An optical encoder sits on the back of our motor, and its sensor must stand 0.5 mm from a glass disc on the shaft. Added tolerances leave between 0.1 and 0.7 mm to make up under the encoder's base. Each motor is gauged, so the fitter knows what it needs; the result should be within 0.03 mm.

Your part goes between two machined faces: the housing's pad, 62 mm across, and the base, 60 mm across. From their common axis, the base has a 25.98 mm pilot that must enter the housing, three M3 screws on a 53 mm circle at 0°, 120° and 240°, and a 2.5 mm dowel on the same circle at 150°. The cable screen is earthed through this joint, so it must conduct. One per motor, 30,000 motors a year.

I make a set of flat shims, 0.1 to 0.7 mm in steps of 0.05 mm, and the fitter takes the nearest. That leaves at most 0.025 mm of error from the choice, and so only 0.005 mm of the allowed 0.03 mm for the shim's own thickness and the gauge's error together. The middle of the set is 0.4 mm.

Rolled stainless strip, 304, comes in such thicknesses, does not rust and carries the screen's current to the housing. One die stamps every thickness, since only the strip changes. The usual limits of 0.4 mm strip, ±0.01 mm or more, are too wide for this set: 0.025 + 0.01 = 0.035 mm, which misses the 0.03 mm. The steps must come down from 0.05 to 0.03 mm, which makes 21 thicknesses instead of 13. The strip must be precision-rolled, and each coil measured before stamping and used only if it is within ±0.01 mm. That gives 0.015 + 0.01 = 0.025 mm and leaves 0.005 mm for the gauge's error. Burrs would add to the height, so they must come off every shim.

The shim must set height and nothing else, so all its openings are loose. The bore is 26.5 mm round the pilot, the screw holes are 3.4 mm and the dowel's hole is 2.7 mm. Pilot and dowel then locate the base directly in the housing. The single dowel hole also shows which way round the shim goes.

The outside is 59 mm, just inside the base's round edge. That supports the base under all three screws, so tightening them does not bend it.

CAD program (CadQuery, mm):

```python
"""Gap shim."""

import math
import cadquery as cq

CLEAR = {2.5: 2.9, 3: 3.4, 4: 4.5, 6: 6.6}
PILOT_D = 26
SHIM_D, SHIM_T = 59, 0.4  # chosen from 0.1 to 0.7, in steps of 0.05, to give the reading gap
BASE_SCREW_CIRCLE = 53
BASE_SCREW_M = 3
PEG_D = 2.5
BASE_PEG_ANGLE = 150


def polar(radius, angle):
    return radius * math.cos(math.radians(angle)), radius * math.sin(math.radians(angle))


shim = (
    cq.Workplane("XY")
    .circle(SHIM_D / 2)
    .circle(PILOT_D / 2 + 0.25)
    .polarArray(BASE_SCREW_CIRCLE / 2, 0, 360, 3)
    .circle(CLEAR[BASE_SCREW_M] / 2)
    .pushPoints([polar(BASE_SCREW_CIRCLE / 2, BASE_PEG_ANGLE)])
    .circle(PEG_D / 2 + 0.1)
    .extrude(SHIM_T)
)

result = shim
```
